- Purpose: upright at the front of a floor cleaning robot, holding its lidar, electronics and front panel.
- Datum: caster's swivel axis at the floor plate's top; x rearward, z up, mm.
- Lidar: seat z 397, axis x 1; M3 at (−13, 0), (9, ±13); cable at x 13.
- Top shell: M3 at x 16.5, y ±48, same seat.
- Floor plate: M4 at x 15, y ±44. Two caster screws, M5, at x 15, y ±26, pass through too, with up to 430 N each.
- On the front: control board, holes 140 × 94, centre z 162; computer, 94 × 45, centre z 69.5; camera bracket, y ±22, z 231; floor sensors, y ±61 and ±71, z 15. All M3. Two more M3 screws have their heads, 5.7 mm across, behind the camera bracket at y ±22, z 254; these need room in the upright.
- Front panel: 4.2 mm tapping screws from behind at y ±62, z 359; 13 mm grommets at y ±64, z 79.
- Behind: a water tank's tray from x 34; above it the tank's level sensor, 20 × 20 × 4, stuck to the upright at y −56, z 314, with a lead to the front.
- Damp air. 1,500 needed yearly.

Everything here mounts on two level faces and an upright one between them, so one sheet with two bends does the job. I use 3 mm aluminium 5052, laser cut with all its holes and then bent; it needs no coating in damp air.

The plate is 156 mm wide and its rear face is at x 31, 3 mm ahead of the tray. Both flanges point forward, away from it. The foot runs the full width and doubles the floor plate under the caster's rear screws, where up to 430 N pulls on each.

The top flange is at the common seat of lidar and shell. Its middle grows into a tongue 40 mm wide that reaches 45 mm beyond the bend, far enough for the lidar's front screw. Under a 1 N lidar it sags less than 0.01 mm.

Holes for clinch nuts and standoffs take the electronics, so no loose nuts are needed behind the plate. An 84 × 65 mm window opens its upper part and passes the level sensor's lead.

The part in FreeCAD (millimetres):

```python
"""Mast. The brief's datum lies at (-174, 0, 136) here."""

import math
import FreeCAD as App
import Part
from FreeCAD import Vector

X, Y, Z = Vector(1, 0, 0), Vector(0, 1, 0), Vector(0, 0, 1)
SIDES = (-1, 1)  # left, right
WALL = 3
FRAME_T = 3
CLEAR = {3: 3.4, 4: 4.5, 5: 5.5, 6: 6.6}  # clearance holes
CLINCH = {3: (4.2, 6.4, 1.5), 4: (5.4, 7.9, 2), 5: (6.4, 8.7, 2)}  # clinch nuts: hole, body, height
GROMMET_HOLE = 13
LEDGE_Z = 536
PANEL_SCREWS, PANEL_PEGS = [(-62, 495), (62, 495)], [(-64, 215), (64, 215)]
CHASSIS_Z = 133
FLOOR_Z = CHASSIS_Z + FRAME_T
MAST_X = -146
TOP_SCREWS = {"mast": [(-157.5, -48), (-157.5, 48)], "side": [(24, -157), (24, 157)], "rear": [(157.5, -91), (157.5, 91)]}
CASTER_X = -174
CASTER_SCREW_AT = (15, 26)
BOARD_Z = 298
BOARD_HOLES = (140, 94)
COMPUTER_SCREWS = [(y, z) for y in (-47, 47) for z in (183, 228)]
CAMERA_SCREWS, CAMERA_SCREW_Y, LINE_LIDAR_Z = [(-22, 367), (22, 367)], 22, 390
LIDAR_SCREWS, LIDAR_WAY_X = [(-187, 0), (-165, -13), (-165, 13)], -161
DROP_Y = 66
DROP_SCREW_Z = 151
FOOT_SCREWS = {"side": [(x, s * 157) for s in SIDES for x in (-85, -5, 100)], "mast": [(-159, -44), (-159, 44)], "rear": [(188, -58), (188, 58)]}


def rect(x0, x1, y0, y1, r):
    return [(x0, y0, r), (x1, y0, r), (x1, y1, r), (x0, y1, r)]


def polygon(points):
    """A face through (u, v) or (u, v, corner radius)."""
    corners = []
    for before, point, after in zip(points[-1:] + points[:-1], points, points[1:] + points[:1]):
        corner = Vector(point[0], point[1], 0)
        if len(point) == 2:
            corners.append((corner, None, corner))
            continue
        r = point[2]
        a = (Vector(before[0], before[1], 0) - corner).normalize()
        b = (Vector(after[0], after[1], 0) - corner).normalize()
        angle = a.getAngle(b) / 2
        reach = r / math.tan(angle)
        middle = corner + (a + b).normalize() * (r / math.sin(angle) - r)
        corners.append((corner + a * reach, middle, corner + b * reach))
    edges = []
    for (start, middle, end), following in zip(corners, corners[1:] + corners[:1]):
        if middle is not None:
            edges.append(Part.Arc(start, middle, end).toShape())
        edges.append(Part.LineSegment(end, following[0]).toShape())
    return Part.Face(Part.Wire(edges))


def prism(points, start, end):
    """A polygon with sketch axes y and z, drawn straight along x."""
    face = polygon(points)
    face.Placement = App.Placement(Vector(start, 0, 0), App.Rotation(Y, Z, X, "ZXY"))
    return face.extrude(X * (end - start))


def flange(root, out, up, leg, thickness):
    """A square bend along y that starts at root, on its inside face, and the leg after it. leg: (place along the bend, reach beyond it, corner radius)."""
    span = [p[0] for p in leg if p[1] == 0]
    corners = [(min(span), 0), (max(span), 0), (max(span), thickness), (min(span), thickness), (min(span), 0)]
    section = Part.Face(Part.makePolygon([root + Y * u - up * depth for u, depth in corners]))
    bend = section.revolve(root + up * thickness, out.cross(up), 90)
    face = polygon(leg)
    face.Placement = App.Placement(root + (out + up) * thickness, App.Rotation(Y, up, Y.cross(up), "ZXY"))
    return [bend, face.extrude(out * thickness)]


def tab(start, end, reach, radius=4):
    return [(start, 0), (end, 0), (end, reach, radius), (start, reach, radius)]


def drill(places, d, way=Z, depth=8):
    """Plain holes through a sheet at places on either of its faces."""
    return [Part.makeCylinder(d / 2, depth, place - way * (depth / 2), way) for place in places]


def on(z, points):
    return [Vector(x, y, z) for x, y in points]


def pair(x, y, half):
    return [(x, y - half), (x, y + half)]


DROP_SCREWS = [(s * DROP_Y + u * 5, DROP_SCREW_Z) for s in SIDES for u in SIDES]
CASTER_SCREWS = [p for s in SIDES for p in pair(CASTER_X + s * CASTER_SCREW_AT[0], 0, CASTER_SCREW_AT[1])]
BOARD_SCREWS = [(u * BOARD_HOLES[0] / 2, BOARD_Z + v * BOARD_HOLES[1] / 2) for u in SIDES for v in SIDES]


def facing(x, points):
    return [Vector(x, y, z) for y, z in points]


t, half = FRAME_T, 78
low, high = FLOOR_Z + 2 * t, LEDGE_Z - WALL - 2 * t

plate = prism([(-half, low), (half, low), (half, high - 18), (58, high), (-58, high), (-half, high - 18)], MAST_X, MAST_X + t)
plate = plate.cut(prism(rect(-42, 42, 435, 500, 10), MAST_X - t, MAST_X + 2 * t))
foot = flange(Vector(MAST_X, 0, low), -Z, -X, tab(-half, half, 18), t)
top = flange(Vector(MAST_X, 0, high), Z, -X, [(-58, 0), (58, 0), (58, 15, 3), (20, 15, 3), (20, 45, 8), (-20, 45, 8), (-20, 15, 3), (-58, 15, 3)], t)  # the tongue carries the lidar
part = plate.multiFuse(foot + top).removeSplitter()

holes = drill(on(FLOOR_Z, FOOT_SCREWS["mast"]), CLEAR[4])
holes += drill(on(FLOOR_Z, CASTER_SCREWS[2:]), CLEAR[5])
holes += drill(on(high + 2 * t, TOP_SCREWS["mast"]), CLINCH[3][0])
holes += drill(on(high + 2 * t, LIDAR_SCREWS), CLEAR[3])
holes += drill(on(high + 2 * t, [(LIDAR_WAY_X, 0)]), 9)
for points, d in ((PANEL_SCREWS, CLEAR[4]), (PANEL_PEGS, GROMMET_HOLE), (BOARD_SCREWS + COMPUTER_SCREWS + CAMERA_SCREWS + DROP_SCREWS, CLINCH[3][0]),
                  ([(s * CAMERA_SCREW_Y, LINE_LIDAR_Z) for s in SIDES], 8)):
    holes += drill(facing(MAST_X, points), d, X)

result = part.cut(holes)
Part.show(result)
```
